- Closes the round opening under a robot's cast base and carries the loose turn of cable that lies there.
- The cable bundle is under 80 mm thick and lies on a radius of about 180 mm. It shifts as the robot turns.
- The opening is 565 mm across. The face round it is 16 mm above the floor.
- That face has four M6 threads on a 606 mm circle, at 20°, 110°, 200° and 290°, seen from below and counted anticlockwise from the base's front.
- Nothing may touch the floor, screw heads included.
- Fitted from below before the base is set down; seldom removed.
- Dry factory floor with some dust; no sealing needed.
- 300 a year.

Only a few kilograms of cable rest here, so a flat sheet is enough. I cut it by laser from 3 mm S235 and paint it. There is no bend and no tapped hole.

The height decides the thickness and the screws. Sheet and M6 button heads together take 3 + 3.3 = 6.3 mm of the 16 available, which leaves 9.7 mm above the floor.

The disc is 556 mm across and leaves a gap of about 4.5 mm to the opening's edge. That is too narrow for the bundle to drop through. Four rounded ears, 24 mm wide, reach out to the threads, so only they need to lie on the casting. Their 6.6 mm holes allow for the position of tapped holes in a large casting.

The model, in FreeCAD:

```python
"""Base tray, seen from below: z = 0 is the face against the casting, z points down to the floor and x to the base's front."""

import math
import FreeCAD as App
import Part
from FreeCAD import Vector

CLEAR = {3: 3.4, 4: 4.5, 5: 5.5, 6: 6.6, 8: 9, 10: 11, 12: 13.5, 16: 17.5, 20: 22}


def polar(r, angle):
    return r * math.cos(math.radians(angle)), r * math.sin(math.radians(angle))


def ring(pcd, count, start=None):
    return tuple(polar(pcd / 2, (180 / count if start is None else start) + 360 * k / count) for k in range(count))


LID_T = 3
TRAY_D, TRAY_PCD = 556, 606
TRAY_SCREWS = ring(TRAY_PCD, 4, 20)
EAR_R = 24 / 2


def tray_outline():
    edges = []
    pitch = 360 / len(TRAY_SCREWS)
    # half the angle that an ear takes out of the disc's rim
    half = math.degrees(math.asin(EAR_R / (TRAY_D / 2)))
    for x, y in TRAY_SCREWS:
        angle = math.degrees(math.atan2(y, x))
        centre = Vector(x, y, 0)
        side = Vector(*polar(EAR_R, angle + 90), 0)
        tip = Vector(*polar(TRAY_PCD / 2 + EAR_R, angle), 0)
        rim = [Vector(*polar(TRAY_D / 2, angle + a), 0) for a in (-half, half, pitch / 2, pitch - half)]
        edges += [
            Part.LineSegment(rim[0], centre - side).toShape(),
            Part.Arc(centre - side, tip, centre + side).toShape(),
            Part.LineSegment(centre + side, rim[1]).toShape(),
            Part.Arc(rim[1], rim[2], rim[3]).toShape(),
        ]
    return Part.Face(Part.Wire(edges))


tray = tray_outline().extrude(Vector(0, 0, LID_T))
holes = [Part.makeCylinder(CLEAR[6] / 2, LID_T + 2, Vector(x, y, -1)) for x, y in TRAY_SCREWS]

result = tray.cut(holes)
Part.show(result)
```
